A thin arm swings down to the front of our machine and stops just above the deck, where an operator's hand can land on it. It needs something under it that takes the hand's weight but is never touched in normal running.

The arm is a 3 mm steel strip, 17 mm wide. At its stop its underside is 21.4 mm above the deck; an adjusting screw in the drive sets this height. The support's axis is on the strip's middle line, 91 mm from the swing axis; the hand pushes with 50 N at 105 mm. The drive holds only 0.9 N m. A table's edge is 9 mm beside the support's axis. The deck is 10 mm laminate, open from below. One for each machine, five a year.

A hand's 50 N at 105 mm makes 5.3 N m, nearly six times what the drive holds. The support must therefore catch the arm early. At 21.2 mm high it leaves 0.2 mm, so the arm stops freely in normal running and meets steel almost at once under a hand.

A plain 10 mm pin is enough: it stands inside the 17 mm strip and 4 mm from the table. The hand puts 50 x 105/91 = 58 N on it, which is 1.2 N/mm² on the 48 mm² of its foot, so the size comes from a steady foot and room for a thread.

The thread is M4, 8 mm deep, in the lower end only. A screw of 16 mm through the deck engages 6 mm, and the top stays whole where the arm lands. It is turned from stainless 304, with 0.5 mm chamfers.

The model, in CadQuery:

```python
"""Arm rest."""

import cadquery as cq

PITCH = {3: 0.5, 4: 0.7, 5: 0.8, 6: 1, 8: 1.25, 12: 1.5}  # M12 is a fine thread
LEAD_IN = 0.5
STAGE_POST_D = 10
PEG_TAP = (4, 8)
FOOT_H = 10
BASE_T = 10
POST_H = 105
DECK_T = 10
BASE_Z = FOOT_H + BASE_T
UNDER_Z = BASE_Z + POST_H
DECK_Z = UNDER_Z + DECK_T
TABLE_T = 10
SPACER_H = 15
GROOVE = 1
TABLE_Z = DECK_Z + SPACER_H + TABLE_T
ARM_T = 3
ARM_Z = TABLE_Z - GROOVE + 0.4  # the arm's top face at its stop, set by the drive's adjusting screw
REST_H = ARM_Z - ARM_T - 0.2 - DECK_Z


def tapped(d, depth):
    """Blind threads; the core hole runs three pitches further."""
    thread = cq.Workplane("XY").circle(d / 2).extrude(depth)
    core_d = round(d - PITCH[d] + 0.01, 1)
    core = cq.Workplane("XY").circle(core_d / 2).extrude(depth + 3 * PITCH[d])
    return thread.union(core)


result = (
    cq.Workplane("XY")
    .circle(STAGE_POST_D / 2)
    .extrude(REST_H)
    .edges("%CIRCLE")
    .chamfer(LEAD_IN)
    .cut(tapped(*PEG_TAP))
)
```
